The motor of a rotary indexing table hangs beside its gear housing and drives it by a toothed belt. This part carries the motor and keeps hands off the belt. Depths count outward from the gear cover's face.

- Gear cover: spigot 69.97 mm, 8 mm high, round the input shaft; four M8 threads on a 110 mm square.
- Motor: IEC 80 B14, 13.3 kg, reaching 273 mm back from its face. Face at depth 2 mm, axis level with the input shaft and 225.6 mm away. Flange 120 mm, spigot 80 x 3 mm, four M6 on 100 mm. It shifts 4 mm either way to tension the belt.
- Belt at depths 16 to 41 mm, 116 mm across the large pulley. The motor pulley's flanges are 54 mm, from depth 12.5 mm. Turning parts end at 46.5 mm.
- Belt pull: 8 N m / 19.9 mm = 400 N.
- Room: 82 mm below the input shaft, 100 mm above.
- A flat, removable cover closes the front.
- 400 a year, one each.

Motor seat, spigot bore, screw bosses and guard sit at different depths, so one iron sand casting replaces a welded box of many pieces. Rim and back are milled.

The shell is 371 mm long and 48 mm deep, which leaves 1.5 mm between the turning parts and the cover. It is 160 mm high round the M8 screws, 2 mm clear of the bed, and narrows to 134 mm for the 120 mm motor flange.

The motor's weight twists the arm with 13.3 × 9.81 × 0.137 = 18 N m. Where the floor is thinnest, at 5 mm, that gives 18,000 × 6.3 / 11,600 = 10 N/mm². Strength is no issue.

The spigot recess and the four screw holes are slots, 8 mm longer than wide, for tensioning. The opening inside them is 64 mm wide and clears the pulley's flange by 5 mm. The M8 seats are sunk 2 mm into the floor, so low heads, 5 mm high, stay 4 mm below the belt.

CAD program (CadQuery, mm):

```python
"""Belt box. The origin lies on the input shaft's axis, with x toward the motor and y up.
z is the depth plus 225, so the gear cover's face lies at z = 225; sizes named _X are places along z."""

import math
import cadquery as cq

BELT_CENTRES = 225.6
LOOSE = 0.2
PITCH = {4: 0.7, 5: 0.8, 6: 1, 8: 1.25}
CLEARANCE = {5: 5.5, 6: 6.6, 8: 9}
DRAFT = 1
EDGE_R = 3
CAST_BREAK = 0.5  # chamfer where a cut face meets the cast skin
CORE_R = 5
PIVOT_D = 70
BOX_X, BOX_WALL = (225, 273), 6
BOX_FLOOR_X, BOX_RAMP = (234, 238), (110, 127)  # the floor rises toward the motor
BOX_SCREWS = [(u, v) for u in (-55, 55) for v in (-55, 55)]
BOX_SCREW_X = 232
BOX_HALF, BOX_CORNER, BOX_NECK, ARM_HALF, ARM_END, ARM_CORNER = 80, 22, (78, 104), 67, 291, 12
BOX_BACK = [(80, 225), (81, 226), (104, 229), (124, 229), (127, 232), (145, 232), (148, 227)]  # steps in its back: x along the arm, z
SPARE_CIRCLE = 105  # three M4 holes round the motor's seat, which this motor leaves free
LID_SCREWS = [(u, s * v) for u, v in ((-72, 49), (123, 59), (283, 49)) for s in (1, -1)]
FLANGE_D = 54
LID_TAP_DEPTH, LID_BOSS_R, BOX_SINK_D, MOTOR_SINK_W = 12, (7.2, 6), 16, 13
MOTOR_FACE_X = 227
MOTOR_SLIDE = 4
MOTOR_SPIGOT_D = 80
MOTOR_CIRCLE = 100
SPIGOT_SLOT, PULLEY_SLOT_W = (MOTOR_SPIGOT_D + LOOSE, 3.5), FLANGE_D + 10  # in the belt box: width, depth
MOTOR_SCREW_X = 232.5


def polar(r, angle):
    return r * math.cos(math.radians(angle)), r * math.sin(math.radians(angle))


def circle_of(d, count, start=0):
    return [polar(d / 2, start + 360 * k / count) for k in range(count)]


MOTOR_SCREWS, SPARE_HOLES = circle_of(MOTOR_CIRCLE, 4, 45), circle_of(SPARE_CIRCLE, 3, 90)


def tapped(d, depth):
    """The room of a blind tapped hole, drilled three pitches deeper than its thread."""
    drill = round(d - PITCH[d], 1)
    end = depth + 3 * PITCH[d]
    return (
        cq.Workplane("XZ")
        .polyline([(0, 0), (0, -end - 0.3 * drill), (drill / 2, -end), (drill / 2, -depth), (d / 2, -depth), (d / 2, 0)])
        .close()
        .revolve(360, (0, 0, 0), (0, 1, 0))
    )


def box_outline(corner_r, inset=0):
    """The belt box seen along the shafts, about the input shaft."""
    upper = [(ARM_END, ARM_HALF - ARM_CORNER), (ARM_END - ARM_CORNER, ARM_HALF), (BOX_NECK[1], ARM_HALF), (BOX_NECK[0], BOX_HALF),
             (BOX_CORNER - BOX_HALF, BOX_HALF), (-BOX_HALF, BOX_HALF - BOX_CORNER)]
    outline = cq.Workplane().polyline([*upper, *[(u, -v) for u, v in reversed(upper)]]).close()
    if inset:
        outline = outline.offset2D(-inset, "intersection")
    return cq.Sketch().face(outline.val()).vertices().fillet(corner_r)


def belt_box_outside():
    back, rim = BOX_X
    steps = (
        cq.Sketch()
        .polygon([*BOX_BACK, (ARM_END, MOTOR_FACE_X), (ARM_END, back), BOX_BACK[0]])
        .vertices(cq.selectors.BoxSelector((BOX_BACK[0][0], MOTOR_FACE_X + 0.1, -1), (ARM_END, rim, 1)))
        .fillet(EDGE_R)
    )
    return (
        cq.Workplane(origin=(0, 0, rim))
        .placeSketch(box_outline(EDGE_R))
        .extrude(back - rim, taper=DRAFT)
        .cut(cq.Workplane("XZ").placeSketch(steps).extrude(BOX_HALF, both=True))
    )


def belt_room():  # the core of the belt box, which leaves a boss for each screw of the cover
    (back, rim), (near, far) = BOX_X, BOX_FLOOR_X
    ramp = (
        cq.Workplane("XZ")
        .polyline([(BOX_RAMP[0], near), (ARM_END, near), (ARM_END, far), (BOX_RAMP[1], far)])
        .close()
        .extrude(BOX_HALF, both=True)
    )
    boss = cq.Solid.makeCone(*LID_BOSS_R, rim - back, pnt=cq.Vector(0, 0, back))
    return (
        cq.Workplane(origin=(0, 0, rim))
        .placeSketch(box_outline(CORE_R, BOX_WALL))
        .extrude(near - rim, taper=1.5 * DRAFT)
        .cut(ramp)
        .edges()
        .filter(lambda edge: near - 0.1 < edge.Center().z < far + 0.1)
        .fillet(EDGE_R)
        .cut(cq.Workplane().pushPoints(LID_SCREWS).eachpoint(lambda at: boss.moved(at)))
    )


back, rim = BOX_X


def on_cut_face(edge):
    """Whether an edge bounds the rim or the motor's seat, but for the seat's edge at the steps."""
    at = edge.Center()
    return abs(at.z - rim) < 0.1 or (abs(at.z - MOTOR_FACE_X) < 0.1 and at.x > BOX_BACK[-1][0] + 1)


box = belt_box_outside().edges().filter(on_cut_face).chamfer(CAST_BREAK)
box = box.cut(belt_room())
box = box.cut(cq.Workplane(origin=(0, 0, back)).circle(PIVOT_D / 2).extrude(rim - back))
for d, start in ((CLEARANCE[8], back), (BOX_SINK_D, BOX_SCREW_X)):
    box = box.cut(cq.Workplane(origin=(0, 0, start)).pushPoints(BOX_SCREWS).circle(d / 2).extrude(rim - start))
lid_tap = tapped(5, LID_TAP_DEPTH)
for u, v in LID_SCREWS:
    box = box.cut(lid_tap.translate((u, v, rim)))

# IEC 80 B14 seat, drawn out into slots to tension the belt
for width, end in ((SPIGOT_SLOT[0], MOTOR_FACE_X + SPIGOT_SLOT[1]), (PULLEY_SLOT_W, rim)):
    box = box.cut(
        cq.Workplane(origin=(BELT_CENTRES, 0, back))
        .slot2D(2 * MOTOR_SLIDE + width, width)
        .extrude(end - back)
    )
for width, start in ((CLEARANCE[6], back), (MOTOR_SINK_W, MOTOR_SCREW_X)):
    box = box.cut(
        cq.Workplane(origin=(BELT_CENTRES, 0, start))
        .pushPoints(MOTOR_SCREWS)
        .slot2D(2 * MOTOR_SLIDE + width, width)
        .extrude(rim - start)
    )
box = box.cut(
    cq.Workplane(origin=(BELT_CENTRES, 0, back))
    .pushPoints(SPARE_HOLES)
    .circle(4 / 2)
    .extrude(BOX_FLOOR_X[1] - back)
)

result = box
```
